Inner half of a small wheel drive's housing. Origin: output axis on the joint plane. x runs to the motor, y across, depth from the joint, in mm.
- Output shaft, 5.4 across, at the origin: 200 rpm, 10 N.
- Steel pin, 2 across, at x 12, its foot 6.5 deep. A gear 17.8 across turns on it, underside 4.5 deep.
- A gear 18.8 across turns on the output axis, underside 1.7 deep.
- Motor 20 x 15 along x, front face at 26.4, with a boss 6 across and 1.6 long on it. Its pinion, 6.1 across, lies from x 18.6 to 23.2. A soft strap with 4 x 3.6 windows at x 31.5 holds it.
- Cover: sockets 1.5 across, 2.5 deep at (-8.4, ±8.3); 1.7 tapping screws at (23.6, ±5.8) enter 4.2.
- M3 clamp screws at (20.5, ±8.75), their 5.5 nuts turned by a socket; support face 9.3 deep.
- The deck lies 13 from the axis, at either side in y.
- 80,000 a year.

At 80,000 a year this is a moulding. ABS holds its shape well enough for gear centres, and everything inside can draw straight off the joint plane, with 0.6 degrees of draft and no slides.

The walls round the gears are 1.4 mm. The shaft runs in a 5.65 mm hole; 10 N on 5.4 x 1.4 mm is 1.3 MPa. A post 4.8 mm across grips the pin for 1.9 mm and carries the first gear on its top. A curved wall round the shaft carries the other, 0.1 mm below its face. The motor lies in a half-round nest with a lug for the strap.

Two 1.4 mm pegs find the cover, and 1.3 mm pilots take its screws. Solid, the four corners that carry them would be over 4 mm thick. That is three times the walls, so they would sink, and cool about nine times as slowly. So they are hollowed from the outer face. The peg corners are cut away to a 1.4 mm floor under the pegs and 1.5 mm walls round the gear room. Between each clamp hole and the motor lies a pocket 1.5 x 2.1 mm and 7.9 deep, and under each pilot one 1.8 across and 2.7 deep. They stay 1.2 mm or more away from the holes, and leave 1.4 mm under the pilots. The deep pocket's steel core is slim, so it is an insert that can be changed. The thickest place left in these corners, 2.7 mm beside the pilots, faces the motor, where a slight sink does no harm. It still cools nearly four times as slowly as the walls.

The body reaches 11.5 mm from the axis, but a nut's corner reaches 11.9. So ribs 1.5 mm high stand the case off the deck and leave room for the socket. They are on both sides, because the drive is fitted either way up.

CAD program (build123d, mm):

```python
"""Gearbox base."""

from math import radians, tan
from build123d import *

DRAFT = 0.6
LEAN = tan(radians(DRAFT))
CASE_NOSE, CASE_SHOULDER, CASE_HALF_H, CASE_HALF_W, CASE_WALL, CASE_R = -11.6, 26.2, 11.5, 9.3, 1.4, 4.5
CASE_IN = CASE_HALF_W - CASE_WALL
CASE_FEET_X, CASE_FOOT_W, CASE_FOOT_H = (-5, 25), 1.2, 1.5  # ribs that leave room for a socket round the lower nut
NECK_END, NECK_R, NECK_FLAT = 36.5, 11.2, 8.9
BULKHEAD_X = 24.4
MOUNT_X, MOUNT_PITCH, MOUNT_HOLE, MOUNT_BOSS_R = 20.5, 17.5, 3.1, 2.7
CASE_SCREW_AT = (23.6, 5.8)
CASE_SCREW_BOSS_R = 2.4
CASE_SCREW_L = 12
CASE_SCREW_PILOT = 1.3
CASE_SCREW_SEAT = 7.8
PEG_AT, PEG_D, PEG_L, PEG_BOSS_R = (-8.4, 8.3), 1.4, 2, 1.75
CLAMP_CORE_AT, CLAMP_CORE, CLAMP_CORE_R = (24.1, 8.95), (1.5, 2.1), 0.4  # pocket between clamp hole and motor
SCREW_CORE_D = 1.8  # pocket under the screw's pilot
EYE_L, EYE_W, EYE_T, EYE_HOLE = 5, 5, 2.8, 2.6
LUG_X, LUG = 31.5, (3, 3.6, 2)
PIN_D, PIN_L, PIN_FOOT = 2, 16, -6.5
RUNNING = 0.2
MOTOR_X = 26.4
MOTOR_R = 10
MOTOR_FLAT = 7.5
MOTOR_NOSE = (6, 1.6)
SHAFT_D = 5.4
SNUG = 0.02
MODULE = 0.5
Z_SMALL = 12
Z_LARGE = 36
PIN_X = MODULE * (Z_SMALL + Z_LARGE) / 2
END_PLAY = 0.1
CROWN_LEVELS = (-4.5, -3.2, -2.15, 3.4)
IDLER_LEVELS = (-1.7, 0.7, 5.3)


def both_sides(points):
    return [(x, side * y) for x, y in points for side in (-1, 1)]


def level(z):
    return Plane.XY.offset(z)


UP = (Align.CENTER, Align.CENTER, Align.MIN)
DOWN = (Align.CENTER, Align.CENTER, Align.MAX)


def case_room():
    """The hollow of one case half: gear room, bearing saddle and motor nest."""
    inner_nose, inner_h = CASE_NOSE + CASE_WALL, CASE_HALF_H - CASE_WALL
    with BuildPart(mode=Mode.PRIVATE) as room:
        with BuildSketch():
            with Locations((inner_nose, 0)):
                Rectangle(BULKHEAD_X - inner_nose, 2 * inner_h, align=(Align.MIN, Align.CENTER))
            for (x, y), r, way in ((PEG_AT, PEG_BOSS_R, -1), ((MOUNT_X, MOUNT_PITCH / 2), MOUNT_BOSS_R, 1), (CASE_SCREW_AT, CASE_SCREW_BOSS_R, 1)):
                with Locations(*both_sides([(x + way * 4, y + 4)])):
                    RectangleRounded(8 + 2 * r, 8 + 2 * r, r, mode=Mode.SUBTRACT)
        extrude(amount=CASE_IN, taper=DRAFT)
        with BuildSketch(Plane.YZ.offset(MOTOR_X)):
            Circle(MOTOR_R + 0.05)
            Rectangle(3 * MOTOR_R, MOTOR_FLAT + 0.05, align=(Align.CENTER, Align.MIN), mode=Mode.INTERSECT)
        extrude(amount=NECK_END - MOTOR_X + 1)
        with BuildSketch(Plane.XZ):
            Polygon((MOTOR_X, 0), (MOTOR_X + MOTOR_R * LEAN, MOTOR_R), (MOTOR_X, MOTOR_R), align=None)
        extrude(amount=CASE_HALF_H, both=True, mode=Mode.SUBTRACT)
        with BuildSketch(Plane.YZ.offset(BULKHEAD_X - 0.5)):
            Circle(MOTOR_NOSE[0] / 2 + 0.05)
            Rectangle(MOTOR_R, MOTOR_R, align=(Align.CENTER, Align.MIN), mode=Mode.INTERSECT)
        extrude(amount=MOTOR_X - BULKHEAD_X + 1)
    return room.part


def case_shell():
    """What the two halves have in common, parting at z = 0."""
    with BuildPart(mode=Mode.PRIVATE) as shell:
        with BuildSketch() as plan:
            with Locations((CASE_NOSE, 0)):
                Rectangle(CASE_SHOULDER - CASE_NOSE, 2 * CASE_HALF_H, align=(Align.MIN, Align.CENTER))
            fillet(plan.vertices().group_by(Axis.X)[0], CASE_R)
        extrude(amount=CASE_HALF_W, taper=DRAFT)
        fillet(shell.edges().group_by(Axis.Z)[-1].filter_by(lambda e: e.center().X < CASE_SHOULDER - 1), 0.4)
        with BuildSketch(), Locations(*[(x, 0) for x in CASE_FEET_X]):
            Rectangle(CASE_FOOT_W, 2 * (CASE_HALF_H + CASE_FOOT_H))
        extrude(amount=CASE_HALF_W - 1, taper=DRAFT)
        with BuildSketch(Plane.YZ.offset(CASE_SHOULDER - 1)):
            Circle(NECK_R)
            Rectangle(3 * NECK_R, NECK_FLAT, align=(Align.CENTER, Align.MIN), mode=Mode.INTERSECT)
        extrude(amount=NECK_END - CASE_SHOULDER + 1)
        split(bisect_by=Plane((NECK_END, 0, 0), z_dir=(-1, 0, -LEAN)))
        with Locations((LUG_X, 0, NECK_FLAT)):
            Box(*LUG, align=UP)
        with BuildSketch() as eye:
            with Locations((CASE_NOSE + 0.5, 0)):
                Rectangle(EYE_L + 0.5, EYE_W, align=(Align.MAX, Align.CENTER))
            fillet(eye.vertices().group_by(Axis.X)[0], 1)
            with Locations((CASE_NOSE - EYE_L / 2, 0)):
                Circle(EYE_HOLE / 2, mode=Mode.SUBTRACT)
        extrude(amount=EYE_T / 2)
        add(case_room(), mode=Mode.SUBTRACT)
        Cylinder((SHAFT_D + RUNNING + 0.05) / 2, CASE_HALF_W, align=UP, mode=Mode.SUBTRACT)
        with BuildSketch(), Locations(*both_sides([(MOUNT_X, MOUNT_PITCH / 2)])):
            Circle(MOUNT_HOLE / 2)
        extrude(amount=CASE_HALF_W, taper=-DRAFT, mode=Mode.SUBTRACT)
    return shell.part


with BuildPart() as base:
    add(mirror(case_shell(), about=Plane.XY, mode=Mode.PRIVATE))
    # post for the pin and crown gear, and a curved rest for the idler
    with BuildSketch(level(-CASE_IN)), Locations((PIN_X, 0)):
        Circle(2.4)
    extrude(amount=CASE_IN + CROWN_LEVELS[0] - END_PLAY, taper=DRAFT)
    with Locations((PIN_X, 0, PIN_FOOT)):
        Cylinder((PIN_D - SNUG) / 2, PIN_L / 2, align=UP, mode=Mode.SUBTRACT)
    with BuildSketch(level(-CASE_IN)):
        Circle(5.2)
        Circle(4, mode=Mode.SUBTRACT)
        with Locations((2, 0)):
            Rectangle(12, 12, align=(Align.MIN, Align.CENTER), mode=Mode.SUBTRACT)
    extrude(amount=CASE_IN + IDLER_LEVELS[0] - END_PLAY, taper=DRAFT)
    with Locations(*both_sides([PEG_AT])):
        Cylinder(PEG_D / 2, PEG_L, align=UP)
    chamfer(base.edges().group_by(Axis.Z)[-1], 0.3)
    with Locations(*both_sides([CASE_SCREW_AT])):
        Cylinder(CASE_SCREW_PILOT / 2, CASE_SCREW_L - CASE_SCREW_SEAT + 1, align=DOWN, mode=Mode.SUBTRACT)
    # the corners are hollowed from the outer face, so that they don't sink; those under the pegs are open to the outside
    hollow_r = PEG_BOSS_R - CASE_WALL
    with BuildSketch(level(-CASE_HALF_W)):
        with Locations(*both_sides([(PEG_AT[0] - 4, PEG_AT[1] + 4)])):
            RectangleRounded(8 + 2 * hollow_r, 8 + 2 * hollow_r, hollow_r)
        with Locations(*both_sides([CLAMP_CORE_AT])):
            RectangleRounded(*CLAMP_CORE, CLAMP_CORE_R)
    extrude(amount=CASE_HALF_W - CASE_WALL, taper=DRAFT, mode=Mode.SUBTRACT)
    with BuildSketch(level(-CASE_HALF_W)), Locations(*both_sides([CASE_SCREW_AT])):
        Circle(SCREW_CORE_D / 2)
    extrude(amount=CASE_HALF_W - CASE_WALL - (CASE_SCREW_L - CASE_SCREW_SEAT + 1), taper=DRAFT, mode=Mode.SUBTRACT)

result = base.part
```
